Design the water wheel that powers a pool cleaner's gear train. It runs submerged at about 800 rpm, 450 hours a season, with water as its only lubricant.

Heights are from the floor of its well, which is 45 mm across. A fixed 3 mm stainless pin stands in the middle, on a 7 mm post that ends at 7.5 mm. Ribs on the floor reach 1.5 mm. A 2 mm jet enters at 6.5 mm height and passes the pin's axis at 14 mm, on the side that turns the wheel anticlockwise, seen from above. Ribs under the lid come down to 11.5 mm, outside 9.5 mm radius. The lid spans 16 to 18 mm and has a 12 mm hole on the axis. Above it the wheel must drive a 37-tooth gear, module 0.8, profile shift -0.35, 19.2 mm away, between 18.7 and 21.3 mm. A stop above the wheel lies at 23.1 mm.

The jet gives 4.3 mN m at stall. We need 20,000 a year.

One acetal moulding does it all: vanes, hub and pinion. Acetal slides on a wet stainless pin and makes good small teeth, and a one-piece wheel has no joint to slip.

The 19.2 mm centre distance and 37 teeth leave 11 for the pinion, which passes through the lid's hole with 0.5 mm all round. A shift of +0.35 keeps so few teeth from being undercut.

Twelve vanes reach 20.2 mm radius and stand from 2.2 to 10.6 mm height, clear of both sets of ribs. At the jet's radius they are 2π × 14/12 = 7.3 mm apart, and they are hollow toward the jet. They taper from 2.6 mm at the root to 1.4 mm.

The 17 mm hub is hollow and sits over the post, so the wheel rests on the post's top, close to the jet's height. The bore is 3.2 mm at the pinion, where the mesh pushes, and widens to 3.5 mm at the post. End play is 0.5 mm.

CAD program (CadQuery, mm):

```python
"""Turbine. Its hollow hub stands on a post in the well, and runs close under the lid's opening. The well's floor is at z = -4.5."""

import math
import cadquery as cq

DRAFT = 1.0
BORE_DRAFT = 0.6
FIT = 0.2
MODULE = 0.8
PINION_TEETH = 11
PRESSURE_ANGLE, SHIFT, BACKLASH = 20, 0.35, 0.15
LEVEL = 4.2
WEB = 2
HUB_D = 7
PIN_D = 3
HOUSING_TOP_Z = 11.5
TURBINE_D = 40
TURBINE_HUB_D = 17
VANES = 12
TURBINE_Z = -2.3
TURBINE_SEAT_Z = 3
VANE_H = 8.4
VANE_ROOT, VANE_TIP, VANE_SWEEP, VANE_CAMBER = 2.6, 1.4, 3.5, 1.6
LID_H = 2
LID_TOP_Z = HOUSING_TOP_Z + LID_H
GEARS_Z = LID_TOP_Z + 0.4
END_PLAY = 0.5


def taper(length, angle=DRAFT):
    return abs(length) * math.tan(math.radians(angle))


def gear_outline(teeth, shift, z):
    """An involute spur gear's outline, with a tooth on +x."""
    pitch, alpha = MODULE * teeth / 2, math.radians(PRESSURE_ANGLE)
    base, tip, root = pitch * math.cos(alpha), pitch + MODULE * (1 + shift), pitch - MODULE * (1.25 - shift)
    thickness = MODULE * (math.pi / 2 + 2 * shift * math.tan(alpha)) - BACKLASH / 2

    def involute(angle):
        return math.tan(angle) - angle

    def half(r):
        return math.degrees(thickness / (2 * pitch) + involute(alpha) - involute(math.acos(min(base / r, 1))))

    def at(r, angle):
        return (r * math.cos(math.radians(angle)), r * math.sin(math.radians(angle)))

    radii = [root + (tip - root) * k / 5 for k in range(6)]
    outline = cq.Workplane("XY", origin=(0, 0, z)).moveTo(*at(root, -half(root)))
    for k in range(teeth):
        turn = 360 * k / teeth
        outline = (
            outline
            .spline([at(r, turn - half(r)) for r in radii[1:]], includeCurrent=True)
            .threePointArc(at(tip, turn), at(tip, turn + half(tip)))
            .spline([at(r, turn + half(r)) for r in radii[-2::-1]], includeCurrent=True)
            .threePointArc(at(root, turn + 180 / teeth), at(root, turn + 360 / teeth - half(root)))
        )
    return outline.close()


def vane_section(z, less):
    """One curved vane, hollow toward the drive jet."""
    root, tip = TURBINE_HUB_D / 2 - 1, math.sqrt((TURBINE_D / 2 - 0.2) ** 2 - VANE_SWEEP ** 2)
    spine = cq.Edge.makeThreePointArc(
        cq.Vector(root, 0, z),
        cq.Vector((root + tip) / 2, VANE_CAMBER - VANE_SWEEP / 2, z),
        cq.Vector(tip, -VANE_SWEEP, z),
    )

    def point(t, side):
        across = cq.Vector(0, 0, 1).cross(spine.tangentAt(t))
        return spine.positionAt(t) + across * (side * ((VANE_ROOT + (VANE_TIP - VANE_ROOT) * t) / 2 - less))

    sides = [[point(t, side) for t in (0, 0.5, 1 - less / spine.Length())] for side in (-1, 1)]
    return cq.Wire.assembleEdges([
        cq.Edge.makeThreePointArc(*sides[0]),
        cq.Edge.makeLine(sides[0][2], sides[1][2]),
        cq.Edge.makeThreePointArc(*sides[1][::-1]),
        cq.Edge.makeLine(sides[1][0], sides[0][0]),
    ])


TURBINE_SHOULDER_Z = HOUSING_TOP_Z - END_PLAY - 0.4


def turbine_bore():
    length = GEARS_Z + LEVEL - TURBINE_SEAT_Z
    r = (PIN_D + FIT) / 2
    return cq.Workplane(obj=cq.Solid.makeCone(r + taper(length, BORE_DRAFT), r, length, cq.Vector(0, 0, TURBINE_SEAT_Z)))


shoulder, top = TURBINE_SHOULDER_Z, GEARS_Z + LEVEL
hub, lean = TURBINE_HUB_D / 2, taper(shoulder - TURBINE_Z, BORE_DRAFT)

turbine = (
    cq.Workplane("XZ")
    .polyline([
        (0, TURBINE_SEAT_Z),
        (HUB_D / 2, TURBINE_SEAT_Z),
        (HUB_D / 2 + lean, shoulder - WEB),
        (hub - WEB - lean, shoulder - WEB),
        (hub - WEB, TURBINE_Z),
        (hub, TURBINE_Z),
        (hub - lean, shoulder),
        (0, shoulder),
    ])
    .close()
    .revolve(360, (0, 0, 0), (0, 1, 0))
)

vane = cq.Workplane(obj=cq.Solid.makeLoft(
    [vane_section(TURBINE_Z, 0), vane_section(TURBINE_Z + VANE_H, taper(VANE_H))], True
))
for k in range(VANES):
    turbine = turbine.union(vane.rotate((0, 0, 0), (0, 0, 1), 360 * k / VANES))

turbine = turbine.union(gear_outline(PINION_TEETH, SHIFT, shoulder).extrude(top - shoulder))
turbine = turbine.cut(turbine_bore())

result = turbine
```
